The eyepieces of a surgical binocular tilt through 54°. This part is the tilting half's frame: it joins the hinge to the eyepiece plate and houses the prisms between them. The datum is the hinge axis along x; z points to the eyepieces.

- The fixed half is a drum of 24.5 mm radius, 70 mm wide, with a body in front of it that comes as near as y 15.6, z 26 at the end of the tilt.
- Friction inserts, 12 mm in diameter and 10 long, press in on the hinge axis at each side; each holds 1.2 N m.
- A 4 mm pin parallel to the axis, at y 8.5, z 8.5 on the left side, drives a mirror in the drum.
- Two beams enter at x ±12, y 0, about 18 mm wide.
- The prisms are 20 mm high and fill x ±42, y −10 to 10, with points back to (±22, −30).
- The eyepiece plate seats at z 48.5 on M3 screws at (±48, 7) and (±44, −28).
- Dust and stray light stay out: a bellows 68 mm wide, on the box's underside from y −22 to 13, closes the gap to the drum.
- 400 a year, two on each microscope.

Hinge, beams and prisms must stay square to each other, so box and hinge cheeks are one milled piece of 6061-T6, with no joint to slip.

The cheeks straddle the drum with 0.3 mm a side. They are 10.7 mm thick, which takes the whole 10 mm friction insert. The left one is also reamed for the mirror's pin.

The box starts at z 26, 1.5 mm above the drum. A 2 mm floor with two 19 mm holes passes the beams and carries the prisms, whose tops end 0.5 mm below the plate's seat. The pocket follows the prisms' outline with about 2 mm of room, but only 0.3 mm at the front corners, which are rounded at 6 mm; its rear corners are rounded at 8.5 mm for a stout cutter. Its side walls are 8 mm, to hold the front M3 threads, while the front wall needs only 2 mm. The pocket is cut from above, the gap between the cheeks from below, and the cheeks' outlines and bores from the sides.

The part in CadQuery (millimetres):

```python
"""Main bridge."""

import math
import cadquery as cq

LEAD_IN = 0.5  # chamfer on seats and shaft ends


def polar(radius, angle, centre=(0, 0)):
    return centre[0] + radius * math.cos(math.radians(angle)), centre[1] + radius * math.sin(math.radians(angle))


def belt(plane, *wheels):
    """The outline of a belt laid anticlockwise round circles (a, b, radius)."""
    def heading(p, q):
        return math.degrees(math.atan2(q[1] - p[1], q[0] - p[0]) + math.asin((p[2] - q[2]) / math.dist(p[:2], q[:2])))
    turns = []
    for k, wheel in enumerate(wheels):
        come, go = heading(wheels[k - 1], wheel), heading(wheel, wheels[(k + 1) % len(wheels)])
        sweep = (go - come) % 360
        turns.append([polar(wheel[2], come - 90 + sweep * f, wheel) for f in (0, 0.5, 1)])
    first, middle, end = turns[0]
    outline = plane.moveTo(*first).threePointArc(middle, end)
    for start, middle, end in turns[1:]:
        outline = outline.lineTo(*start).threePointArc(middle, end)
    return outline.close()


def tight(dowel_diameter):
    """The reamed hole that an m6 dowel is pressed into."""
    return round(dowel_diameter - (0.02 if dowel_diameter < 12 else 0.04), 2)


OPTIC = (46, -28)  # the viewing axis
STEREO = [(OPTIC[0] + s * 12, OPTIC[1]) for s in (-1, 1)]
TUBE_HALF = 35
MIRROR_CRANK = 12
MIRROR_PIN = 4
BRIDGE_HALF, BRIDGE_Y, BRIDGE_Z, BRIDGE_CHEEK, BRIDGE_FLOOR, PORRO = 52, (-35, 14), (26, 48.5), (TUBE_HALF + 0.3, 46), 2, 20
TORQUE_INSERT = (12, 10)
EYE_PLATE_SCREWS = [(-48, 7), (48, 7), (-44, -28), (44, -28)]
EYE_THREAD, EYE_CORE = (3, 7), (2.5, 8)  # diameter, depth
MIRROR_PIN_SPOT = polar(MIRROR_CRANK, 45)


def make_tube_bridge():
    """The tilting half of a tube: a box for the two prisms, on cheeks that straddle the drum."""
    (back, front), (low, high), (inner, outer) = BRIDGE_Y, BRIDGE_Z, BRIDGE_CHEEK
    body = (
        cq.Workplane("XY", origin=(0, 0, low))
        .moveTo(0, (back + front) / 2)
        .rect(2 * BRIDGE_HALF, front - back)
        .extrude(high - low)
        .edges("|Z")
        .fillet(5)
    )
    cheek = (
        belt(
            cq.Workplane("YZ", origin=(inner, 0, 0)),
            (0, 0, 17), (front - 4.2, low + 0.5, 4), (back + 1, low + 0.6, 1),
        )
        .extrude(outer - inner)
        .faces(">X")
        .workplane(origin=(0, 0, 0))
        .cskHole(TORQUE_INSERT[0], TORQUE_INSERT[0] + 2 * LEAD_IN, 90)
    )
    pocket = (
        cq.Workplane("XY", origin=(0, 0, low + BRIDGE_FLOOR))
        .polyline([(44, -11), (44, 12), (-44, 12), (-44, -11), (-24, -32), (24, -32)])
        .close()
        .extrude(high - low - BRIDGE_FLOOR)
        .edges("|Z and (not >Y)")
        .fillet(8.5)
        .edges("|Z and >Y")
        .fillet(6)
    )
    windows = (
        cq.Workplane("XY", origin=(0, 0, low))
        .pushPoints([(x - OPTIC[0], 0) for x, _ in STEREO])
        .circle((PORRO - 1) / 2)
        .extrude(high - low)
    )
    pin_hole = (
        cq.Workplane("YZ", origin=(-outer, 0, 0))
        .moveTo(*MIRROR_PIN_SPOT)
        .circle(tight(MIRROR_PIN) / 2)
        .extrude(outer - inner)
    )
    return (
        body.union(cheek)
        .union(cheek.mirror("YZ"))
        .cut(pocket)
        .cut(windows)
        .cut(pin_hole)
        .faces(">Z")
        .workplane(origin=(0, 0, 0))
        .pushPoints(EYE_PLATE_SCREWS)
        .cboreHole(EYE_CORE[0], *EYE_THREAD, EYE_CORE[1])
    )


result = make_tube_bridge()
```
